A belt inside a robot's elbow is checked through a 10 mm hole in the housing. Between checks the hole has to be shut.

- Seat: milled flat, 32 across, with the hole in its middle.
- Two M3 threads, 10 each side of the middle, 8 deep.
- A rubber gasket, 1 mm thick when squeezed, lies between.
- Must keep out hose water (IP65) and come off with a hand key.
- It shows on the outside of a painted machine.
- No load beyond its screws.
- Quantity: 300 a year.

With so little load, the size comes from the seat and the screws. A disc 30 mm across stays within the milled 32 mm and leaves 1.75 mm outside the screw heads' recesses. Between the 10 mm hole and each screw hole there is 3.3 mm for the gasket to seal on.

The disc is 5 mm thick. Recesses 6.5 mm wide and 2 mm deep leave 3 mm under each head, stiff enough to press the gasket evenly across the 20 mm between the screws. The heads stand 1 mm proud. An M3 × 10 screw then passes 3 mm of cap and 1 mm of gasket and has 6 mm of thread.

It is turned from 6061 bar, with both rims chamfered 0.5 mm, then drilled and painted like the housing.

The part in FreeCAD (millimetres):

```python
"""Sight cap."""

import FreeCAD as App
import Part
from FreeCAD import Vector

LEAD_IN = 0.5
CLEAR = {3: 3.4, 4: 4.5, 5: 5.5, 6: 6.6, 8: 9, 10: 11, 12: 13.5}
SINK_D = {3: 6.5, 4: 8, 5: 10, 6: 11, 8: 14, 10: 18, 12: 20}
SIGHT_CAP = (196, 30, 5)


def round_body(points):
    """Turns a half section in the plane XZ, through (radius, height), about Z."""
    wire = Part.makePolygon([Vector(r, 0, z) for r, z in points + points[:1]])
    return Part.Face(wire).revolve(Vector(0, 0, 0), Vector(0, 0, 1), 360)


def sunk(thick, at, screw, deep=0):
    """A through hole with a counterbore for the screw's head. deep: the counterbore's depth; without it the head is hidden."""
    deep = deep or screw + 0.5
    tools = []
    for x, y in at:
        tools.append(Part.makeCylinder(CLEAR[screw] / 2, thick + 2, Vector(x, y, -1)))
        tools.append(Part.makeCylinder(SINK_D[screw] / 2, deep + 1, Vector(x, y, thick - deep)))
    return tools


SIGHT_SCREWS = [(-10, 0), (10, 0)]

r, thick = SIGHT_CAP[1] / 2, SIGHT_CAP[2]
result = round_body([
    (0, 0),
    (r - LEAD_IN, 0),
    (r, LEAD_IN),
    (r, thick - LEAD_IN),
    (r - LEAD_IN, thick),
    (0, thick),
])
for tool in sunk(thick, SIGHT_SCREWS, 3, 2):
    result = result.cut(tool)

Part.show(result)
```
